- This panel closes the rear of a robot's cast connector box and carries all its sockets.
- Datum: middle of the box face's lower edge, seen from outside; u to the right, v up.
- Box: opening from u −87 to 87 and v 12 to 116, with cut corners. M5 threads at u ±85, v 11 and 116. Keep the panel within u ±96, v 0 to 128.
- Two connector housings: body 34 x 64 mm through the panel, flange 43 x 93, four M4 screws at ±16 and ±41.5 from its middle. Their locking levers are 48 mm wide and 96 mm high over both.
- One round socket, M22x1 thread, 28 mm across.
- Two air fittings, M14x1 thread, 21 mm across flats.
- A depot changes single sockets from outside, with the panel on.
- Spray booth, damp. Plugs are pulled and knocked.
- Yearly need: 300.

Nothing can be held from behind, so every socket has to screw into the panel itself. Steel sheet 4 mm thick gives the M4 screws 5.7 turns and the fine M14 and M22 threads four turns each. That does away with loose nuts.

The panel is 188 x 123 mm and overlaps the opening by 7 mm at the sides and at least 9 mm above and below. The two connector cut-outs, 35 x 65 mm, stand at u −52 and 18. With levers 48 mm wide, a pitch of 70 mm leaves 22 mm between them for fingers. The round socket and both air fittings share a column at u 66, which keeps the socket 10 mm clear of the nearer lever.

The panel is laser-cut, then its threads are tapped. Zinc plating protects the steel in the damp booth. Four 5.5 mm holes take the M5 screws.

The model, in FreeCAD:

```python
"""Connector panel."""

import FreeCAD as App
import Part
from FreeCAD import Vector

CLEAR = {3: 3.4, 4: 4.5, 5: 5.5, 6: 6.6, 8: 9, 10: 11, 12: 13.5, 16: 18}
BOX_Y = 95
BOX_H = 128
PANEL_T = 4


def grid(us, vs):
    return [(u, v) for k, u in enumerate(us) for v in (vs if k % 2 == 0 else vs[::-1])]


def corners(u, v):
    return grid((-u, u), (-v, v))


def oblong(u0, u1, v0, v1, r, start, end):
    """A plate from z = start to end with its upright edges rounded."""
    box = Part.makeBox(u1 - u0, v1 - v0, end - start, Vector(u0, v0, start))
    return box.makeFillet(r, [e for e in box.Edges if e.BoundBox.ZLength > (end - start) / 2])


def rod(d, start, end, points):
    return [Part.makeCylinder(d / 2, end - start, Vector(u, v, start)) for u, v in points]


def through(d, points):
    return rod(d, -1, PANEL_T + 1, points)


PANEL_POINTS = grid((-85, 85), (11, 116))
BAY_POINTS, BAY_SCREWS, BAY_CUTOUT = [(-52, 63), (18, 63)], (16, 41.5), (35, 65)  # size 10B bulkhead housings: encoders, power
PANEL_HOLES = through(CLEAR[5], PANEL_POINTS)  # panel screws
PANEL_BAYS = through(4, [(u + a, v + b) for u, v in BAY_POINTS for a, b in corners(*BAY_SCREWS)])  # connector screws
PANEL_SOCKET = through(22, [(66, 92)])  # user socket
PANEL_AIR = through(14, [(66, 61), (66, 32)])  # air inlets

panel = oblong(1 - BOX_Y, BOX_Y - 1, 2, BOX_H - 3, 4, 0, PANEL_T)
width, height = BAY_CUTOUT
cutouts = [
    oblong(u - width / 2, u + width / 2, v - height / 2, v + height / 2, 2, -1, PANEL_T + 1)
    for u, v in BAY_POINTS
]
panel = panel.cut(cutouts + PANEL_HOLES + PANEL_BAYS + PANEL_SOCKET + PANEL_AIR)

result = panel
Part.show(result)
```
